- Props up a drone's tilting camera cradle and holds its angle, 10 to 50 degrees.
- Datum: the cradle's pivot, seen from the side, x forward, z up. The upper joint is in the cradle's rails, 104 mm from the pivot. The rails' inner faces are 51 mm apart.
- The foot runs in slots 4.8 mm wide in two fixed frames, also 51 mm apart inside: from (43.5, -31.5) forward to (81, -31.5), then up to (81, 4). It is clamped there from outside.
- Load: 240 N along the prop at the lowest angles.
- The camera screw's head hangs up to 8 mm below the cradle, whose underside is 4 mm below the line from pivot to joint, anywhere 50 to 100 mm from the pivot.
- A 15 mm strap passes close behind each upper joint, above the prop.
- Outdoors, set by hand. 300 a year.

The slot's ends fix the length. At 10 degrees and at 50 degrees the upper joint is 77 mm from the foot, so the eyes are 77 mm apart.

I make it an H: two legs 5 mm wide and 6.8 mm deep, joined by one 8 mm bar. The bar sits 36 mm from the upper eye, where 9 mm stays free under the cradle at the lowest angle, enough for the screw head. A round relief of 4 mm radius behind each upper eye lets the strap past.

All four eyes are tapped M4, so joint and clamp screws go in from outside. The width of 50.7 mm leaves 0.15 mm a side. Closing that gap bends a leg's 37 mm free end with about 45 N, little beside the clamp's pull.

Under the relief, 4.8 x 5 mm of metal remains, with its middle 1 mm off the load's line. Half of 240 N puts about 11 MPa on it. The rail, 4.5 mm thick, also pushes on the joint screw up to 4.9 mm outside the leg's middle, and this sideways bending adds up to 29 MPa. The 40 MPa in all is under a tenth of the yield of 7075-T6, about 500 MPa. Milling from 7075 keeps legs and bar in one piece, so both feet move together.

The model, in FreeCAD:

```python
"""Stay. The origin lies on the upper pin; the legs run along +Y to the foot."""

import FreeCAD as App
import Part
from FreeCAD import Vector

FRAME_INSIDE = 25.5
SIDE_PLAY = 0.15
NECK = FRAME_INSIDE - SIDE_PLAY
STAY_LENGTH, STAY_T, STAY_LEG_W = 77, 6.8, 5
STAY_BAR, STAY_BAR_W, STAY_CORNER_R = 36, 8, 3.2  # leaves 9 under the cradle for the camera screw's head
STRAP_RELIEF, STRAP_RELIEF_R = (6, 5.4), 4  # lets the camera strap pass behind the stay's eye


def strokes(lines, width):
    """Round-ended strokes along polylines."""
    slots = []
    for line in lines:
        for (ay, az), (by, bz) in zip(line, line[1:]):
            a, b = Vector(0, ay, az), Vector(0, by, bz)
            along = (b - a).normalize() * (width / 2)
            across = Vector(1, 0, 0).cross(along)
            slots.append(Part.Face(Part.Wire([
                Part.LineSegment(a + across, b + across).toShape(),
                Part.Arc(b + across, b + along, b - across).toShape(),
                Part.LineSegment(b - across, a - across).toShape(),
                Part.Arc(a - across, a - along, a + across).toShape(),
            ])))
    sketch = slots[0]
    for slot in slots[1:]:
        sketch = sketch.fuse(slot).removeSplitter()
    return sketch


def stay_gaps():
    """The rooms between the stay's legs, before and behind its bar."""
    edges = [-2 * STAY_T, STAY_BAR - STAY_BAR_W / 2, STAY_BAR + STAY_BAR_W / 2, STAY_LENGTH + 2 * STAY_T]
    half_width = NECK - STAY_LEG_W
    gaps = []
    for front, back in zip(edges[::2], edges[1::2]):
        gap = Part.makeBox(2 * half_width, back - front, 2 * STAY_T, Vector(-half_width, front, -STAY_T))
        corners = [e for e in gap.Edges if e.BoundBox.ZLength > STAY_T]
        gaps.append(gap.makeFillet(STAY_CORNER_R, corners))
    return gaps


profile = strokes([[(0, 0), (STAY_LENGTH, 0)]], STAY_T)
stay = profile.translated(Vector(-NECK, 0, 0)).extrude(Vector(2 * NECK, 0, 0))
for y in (0, STAY_LENGTH):
    stay = stay.cut(Part.makeCylinder(2, 2 * NECK, Vector(-NECK, y, 0), Vector(1, 0, 0)))
stay = stay.cut(Part.makeCylinder(STRAP_RELIEF_R, 2 * NECK, Vector(-NECK, *STRAP_RELIEF), Vector(1, 0, 0)))
for gap in stay_gaps():
    stay = stay.cut(gap)

result = stay
Part.show(result)
```
